Your part carries a quartz disc inside a stainless vacuum flange and keeps their unequal growth apart. The datum is the lowest edge of its foot.

- **Flange:** the foot stands on a cone at 30° to the flat, from 36.0 mm diameter at 0 to 36.8 mm at 0.23 mm. The cone tops a springy lip, reached for joining only through its 36 mm bore. A guard collar of 46.8 mm bore surrounds you; leave at least 0.5 mm of air.
- **Disc:** 43.0 × 3.2 mm with 0.2 mm chamfers, underside at 4.23 mm. Keep the 36 mm view open and centre the disc within 0.3 mm.
- **Solder:** 242 mm³, melting near 305 °C, fills the gap round the disc. Its fixture needs your rim level with the disc's top.

It sees 145 N down from the disc, 1 bar from outside and -100 to 200 °C. Quartz grows 0.5 ppm/K, the flange 17. Both joints must be helium-tight. We make 400 a year and can't carry dies.

Kovar grows about 5 ppm/K, so at 200 °C it outgrows the disc by only 0.03 mm, which soft solder can follow. A 0.4 mm wall lets the neck flex with the lip, yet bends at no more than about 150 MPa under 145 N.

From the 36 mm neck the wall flares at 35° to a flat ledge outside the view, its inner edge rounded to 1 mm under the glass. A 0.6 mm cone in the cup's corner holds the disc within 0.2 mm of centre.

The cup's 44.2 mm bore leaves 0.6 mm for solder each side. That annulus is 263 mm³, less about 36 for the cone and the hollow surface, so 242 mm³ fills it. Outside, 45 mm leaves 0.9 mm to the collar. The rim ends at 7.43 mm, level with the disc.

It is turned from heavy tube, bored before the outside is thinned. Nickel plating leaves the foot bare for a laser weld. The cup's bore and cone get silver over the nickel, because the solder melts in a vacuum without flux and must wet them to seal.

The model, in build123d:

```python
"""Sleeve."""

from math import radians, tan
from build123d import *

RECESS_DEPTH = 2.5
HEIGHT = 16
APERTURE = 36
LIP_H = 2  # puts the seam up in the aperture instead of at its lower edge
WEB_T = 0.8  # flange's floor under the groove that frees the lip
SCARF_ANGLE = 30  # lip and sleeve meet over the whole wall on a cone, which centres them
DISC_T = 3.2
DISC_SUNK = 3.5  # under the collar's top, flush with the sleeve's rim
CUP_D = 45
WALL = 0.4
FLARE_D, FLARE_ANGLE = 40.5, 35
SEAT_R = 1  # rounds the seat's edge under the disc
PILOT = 0.6  # cone in the cup's corner that centres the disc
BACK_R = 1.2  # blends behind the flare
FLOOR_Z = RECESS_DEPTH + WEB_T
LIP_Z = FLOOR_Z + LIP_H
SCARF_H = WALL * tan(radians(SCARF_ANGLE))
FOOT_Z = LIP_Z - SCARF_H
DISC_Z = HEIGHT - DISC_SUNK - DISC_T
NECK_D = APERTURE + 2 * WALL
CUP_BORE = CUP_D - 2 * WALL
SEAT_H = DISC_Z - FOOT_Z
SLEEVE_H = SEAT_H + DISC_T
NECK_H = SEAT_H - (FLARE_D - APERTURE) / 2 * tan(radians(FLARE_ANGLE))
BACK_H = SEAT_H - WALL  # the outside follows seat and flare at one wall
BACK_D = FLARE_D + 2 * WALL * tan(radians(FLARE_ANGLE / 2))
BACK_NECK_H = BACK_H - (BACK_D - NECK_D) / 2 * tan(radians(FLARE_ANGLE))


def circles(builder, *places):
    """The round edges at each (diameter, height)."""
    return [edge for edge in builder.edges().filter_by(GeomType.CIRCLE) for d, z in places
            if abs(2 * edge.radius - d) < 0.001 and abs(edge.arc_center.Z - z) < 0.001]


with BuildPart() as sleeve:
    with BuildSketch(Plane.XZ):
        Polygon((APERTURE / 2, 0), (NECK_D / 2, SCARF_H), (NECK_D / 2, BACK_NECK_H), (BACK_D / 2, BACK_H),
                (CUP_D / 2, BACK_H), (CUP_D / 2, SLEEVE_H), (CUP_BORE / 2, SLEEVE_H), (CUP_BORE / 2, SEAT_H),
                (FLARE_D / 2, SEAT_H), (APERTURE / 2, NECK_H), align=None)
    revolve(axis=Axis.Z)
    fillet(circles(sleeve, (NECK_D, BACK_NECK_H), (BACK_D, BACK_H)), BACK_R)
    fillet(circles(sleeve, (FLARE_D, SEAT_H)), SEAT_R)
    chamfer(circles(sleeve, (CUP_BORE, SEAT_H)), PILOT)
    fillet(circles(sleeve, (CUP_D, BACK_H)), PILOT + WALL)

result = sleeve.part
```
